A vacuum interrupter is an alumina tube closed by a cap at each end. One cap design is to serve both ends: 3000 a year.

- The tube is 106 mm outside and 94 mm in the bore. Its metallised end face is the datum.
- The joint there is made hot. It must stay tight at 0.0001 Pa for life, and the ceramic must not crack as it cools.
- At one end a copper stem, 36 mm in diameter, passes through the cap. Its 40 mm shoulder rests on the cap's outer face, 18 mm from the datum.
- At the other end a bellows, 50 mm outside and 38 mm inside, stands on the inner face, and a 35.8 mm plastic guide passes through.
- Air presses on the outside with 0.1 MPa.
- Nothing may stand out beyond the tube's 106 mm.

Cooling after the hot joint decides the material. Kovar shrinks nearly as alumina does, so the braze leaves little stress in the ceramic. At 3000 a year the cap is drawn from 1.5 mm sheet, and its 36 mm hole is punched.

It is a shallow cup with an outward flange. The flange is 106 mm across and covers the tube's whole end face. The wall is 90 mm outside, which puts the bend clear of the joint: the flat starts at 93 mm diameter, just inside the tube's 94 mm bore. A cup 2 mm wider would bring the bend's curve onto the braze.

The floor lies 18 mm out. One hole suits both ends: the stem fills it, or the guide passes through it, and the flat round it carries the stem's shoulder outside or the bellows inside.

Taken as a clamped disc, the floor sees 0.75 × 0.1 × (43.5 / 1.5)² = 63 MPa from the air, well below yield.

CAD program (OpenSCAD, mm):

```openscad
// End cap. Its sealing alloy shrinks as the ceramic does when the braze cools.

$fn = 192;

CERAMIC_D = 106;
END_CAP_H = 18;
END_CAP_T = 1.5;
END_CAP_R = 45;
CAP_BORE = 36;

BEND_INNER_R = END_CAP_T;
BEND_OUTER_R = BEND_INNER_R + END_CAP_T;

// Points of an arc about a centre, from one angle to another.
function arc(centre, r, from, to, steps = 24) =
    [for (i = [0 : steps])
        let (a = from + (to - from) * i / steps)
        centre + r * [cos(a), sin(a)]];

// The section of the sheet: flange, wall and top, with a bend between each two.
module end_cap_section() {
    flange_bend = [END_CAP_R + BEND_INNER_R, BEND_OUTER_R];
    top_bend = [END_CAP_R - BEND_OUTER_R, END_CAP_H - BEND_OUTER_R];

    polygon(concat(
        [[CERAMIC_D / 2, 0], [CERAMIC_D / 2, END_CAP_T]],
        arc(flange_bend, BEND_INNER_R, 270, 180),
        arc(top_bend, BEND_OUTER_R, 0, 90),
        [[CAP_BORE / 2, END_CAP_H], [CAP_BORE / 2, END_CAP_H - END_CAP_T]],
        arc(top_bend, BEND_INNER_R, 90, 0),
        arc(flange_bend, BEND_OUTER_R, 180, 270)
    ));
}

module cap() {
    rotate_extrude() end_cap_section();
}

cap();
```
